A pocket drone holds its height by an air-pressure sensor on its main board. Gusts from the rotors and light through the body's openings upset the reading, so the sensor needs a cover.

- Sensor: 2.5 × 2 mm, its top 0.95 mm above the board, with a small pressure port in that face.
- The inside of the body's roof is about 5.2 mm above the sensor's top and slopes slightly.
- Slow pressure changes must still reach the port.
- The cover may press on the sensor only lightly, since force shifts its reading.
- It is fitted to the roof by hand before the body is closed, and must find the sensor even when placed half a millimetre off.
- One per drone, 200,000 a year, as cheap as possible.

Open-celled foam does both jobs: it slows gusts and blocks light, yet lets the mean pressure through. A block die cut from sheet needs no mould.

It measures 4 × 4 mm, which overlaps the sensor by 0.75 mm at the sides and 1 mm at the ends. That covers half a millimetre of misplacement by hand.

The free thickness is 6 mm in a gap of about 5.2, so the foam is squeezed by some 0.8 mm, or 13%. This keeps it in touch with the sensor across the sloping roof, while soft foam at so small a squeeze presses only lightly. The corners have a 1 mm radius. An adhesive face holds the block to the roof.

CAD program (FreeCAD, mm):

```python
"""Barometer foam."""

import FreeCAD as App
import Part
from FreeCAD import Vector

BARO_PAD = (4, 4, 6)
PAD_R = 1


def pad(width, length, thickness):
    sheet = Part.makeBox(width, length, thickness, Vector(-width / 2, -length / 2, 0))
    corners = [
        e for e in sheet.Edges
        if e.BoundBox.ZLength > thickness / 2
    ]
    return sheet.makeFillet(PAD_R, corners)


result = pad(*BARO_PAD)
Part.show(result)
```
